Two battery leads, each 4.5 mm thick and 6 mm apart between centres, rise through a slot in the 2 mm thick roof plate of a quadcopter. The slot is 14 by 18 mm with 3.2 mm corners, because a battery plug must be threaded through it first. The leads stand in its middle, side by side across the 14 mm. With plug and leads already in place, something has to line the slot, so that its routed edge doesn't cut the insulation. It also has to stop an upward pull before it reaches the solder joints on the board below: in a crash the 360 g battery can fly off and jerk the leads. A cable tie 2.5 mm wide may be used. The leads get warm at full throttle. The yearly need is 1,000.

The leads can't be threaded through a closed ring, since the plug is already on them. So this is a slit piece, moulded in silicone, which opens easily and stands the heat. A 1 mm slit runs from each lead hole out to the side.

The body is 14.2 by 18.2 mm, 0.2 mm over the slot, so it stays in by its own press. It stands 0.5 mm out on top, where a chamfer eases it in from below. Under the plate a flange 1.2 mm thick reaches 1.5 mm beyond the slot all round. Below that hangs a neck 3 mm long with a 1.3 mm wall, long enough for the 2.5 mm tie. The lead holes are 4.3 mm, and the tie closes the neck on the leads. An upward pull then draws the flange against the plate, and not on the solder. How hard a jerk it holds is to be tested.

The part in CadQuery (millimetres):

```python
"""Lead grommet. Lines the top plate's slot. A tie closes its slit neck on the battery leads, so that a pull ends at its flange under the plate."""

import cadquery as cq

TOP_T = 2
CORNER_R = 1.6
GRIP = 0.2
LEAD_SLOT = (14, 18, -43.5)  # width, length, and the slot's place along the aircraft, not used here; the battery plug passes through it on edge
LEAD_X, LINER_PROUD, LINER_FLANGE, LINER_NECK, LINER_WALL, LINER_SLIT = 3, 0.5, 1.5, 3, 1.2, 1  # the grommet in that slot
LEAD_D = 4.5

width, length, _ = LEAD_SLOT
neck_width = LEAD_D + 2 * LINER_WALL

grommet = (
    cq.Workplane("XY")
    .rect(width + GRIP, length + GRIP)
    .extrude(TOP_T + LINER_PROUD)
    .edges("|Z")
    .fillet(2 * CORNER_R)
    .faces(">Z")
    .edges()
    .chamfer(LINER_PROUD)
)
flange = (
    cq.Workplane("XY")
    .rect(width + 2 * LINER_FLANGE, length + 2 * LINER_FLANGE)
    .extrude(-LINER_WALL)
    .edges("|Z")
    .fillet(2 * CORNER_R + LINER_FLANGE)
)
liner_neck = (
    cq.Workplane("XY")
    .slot2D(2 * LEAD_X + neck_width, neck_width)
    .extrude(-LINER_WALL - LINER_NECK)
)
leads = (
    cq.Workplane("XY")
    .pushPoints([(-LEAD_X, 0), (LEAD_X, 0)])
    .circle((LEAD_D - GRIP) / 2)
    .extrude(length, both=True)
)
slits = (
    cq.Workplane("XY")
    .pushPoints([(-LEAD_X - width / 2, 0), (LEAD_X + width / 2, 0)])
    .rect(width, LINER_SLIT)
    .extrude(length, both=True)
)

result = grommet.union(flange).union(liner_neck).cut(leads).cut(slits)
```
